Base for a small depth camera and its hood at the front of a robot's deck. Datum: deck top z = 0, robot centre x = y = 0, front at −y.

- Hood: about 0.3 kg, 76 mm deep, y = −264 to −188, underside at z = 20. Inside it is 198 x 68 mm and 22 mm high. Its rear wall's inner face is at y = −192, with holes for 2.9 mm tapping screws at x = ±88, z = 29.
- Camera: 130 x 16 x 18 mm, 70 g, centred on y = −251, underside at z = 20. Double-sided tape under it holds it to this part. Its cable goes down an 18 mm hole in the deck at (30, −213).
- M4 threads lie below the deck at (±70, −226) and end 25 mm under its top. Their screws must also clamp the deck's front.
- Indoors; wiped with disinfectant.
- Two a year.

This piece fills 20 mm between deck and hood, and combines a seat, a cable way and screw lugs. At two a year that is a print, in black PETG.

A 168 x 50 mm block stands on the deck. Its top 4 mm widen to 204 x 72 mm, so the hood's rim, 198 x 68 mm inside, rests on it all round. The overhang needs support while printing.

The M4 holes are counterbored 8 mm wide and leave a 5 mm floor. With the 25 mm below, an M4x30 uses the whole thread, and its head clamps foot and deck together.

An opening of 112 x 26 mm lies behind the camera, over the deck's cable hole, so the plug drops straight through. The camera's strip in front of it stays solid.

Two lugs, 12 mm square and 15 mm high, stand against the hood's rear wall. Their 2.3 mm pilot holes are 9 mm deep for the tapping screws.

CAD program (FreeCAD, mm):

```python
"""Camera foot. Lifts the hood off the deck; its screws also hold the deck's front.

Here z = 0 is the floor, so the deck's top lies at z = 380; x and y are the brief's.
"""

import FreeCAD as App
import Part
from FreeCAD import Vector

DECK_TOP = 380
HOOD_Y0, HOOD_Y1 = -264, -188
HOOD_LOW = 400
HOOD_WALL = 4
DECK_SCREWS = ((-70, -226), (70, -226))
CLEAR = {4: 4.5}
DOWN = Vector(0, 0, -1)
Y = Vector(0, 1, 0)


def rounded(w, l, r, x, y, low, high):
    """A block centred on (x, y), with its upright edges rounded."""
    block = Part.makeBox(w, l, high - low, Vector(x - w / 2, y - l / 2, low))
    upright = [e for e in block.Edges if abs(e.CenterOfMass.z - (low + high) / 2) < 1e-6]
    return block.makeFillet(r, upright)


def drill(places, d, depth, direction=DOWN):
    """Holes that sink from the places."""
    return [Part.makeCylinder(d / 2, depth, place, direction) for place in places]


HOOD_Y = (HOOD_Y0 + HOOD_Y1) / 2
HOOD_SCREWS = [Vector(side * 88, HOOD_Y1, HOOD_LOW + 9) for side in (-1, 1)]

foot = rounded(168, 50, 10, 0, HOOD_Y + 4, DECK_TOP, HOOD_LOW - 4)
plate = rounded(204, 72, 8, 0, HOOD_Y, HOOD_LOW - 4, HOOD_LOW)
bosses = [rounded(12, 12, 5, place.x, HOOD_Y1 - HOOD_WALL - 6, HOOD_LOW, HOOD_LOW + 15) for place in HOOD_SCREWS]
foot = foot.multiFuse([plate] + bosses).removeSplitter()

deck_places = [Vector(x, y, HOOD_LOW) for x, y in DECK_SCREWS]
hood_places = [place - Y * HOOD_WALL for place in HOOD_SCREWS]
cuts = [rounded(112, 26, 8, 0, HOOD_Y + 10, DECK_TOP, HOOD_LOW)]
cuts += drill(deck_places, CLEAR[4], HOOD_LOW - DECK_TOP)
cuts += drill(deck_places, 8, HOOD_LOW - DECK_TOP - 5)
cuts += drill(hood_places, 2.3, 9, Vector(0, -1, 0))
for tool in cuts:
    foot = foot.cut(tool)

result = foot.removeSplitter()
Part.show(result)
```
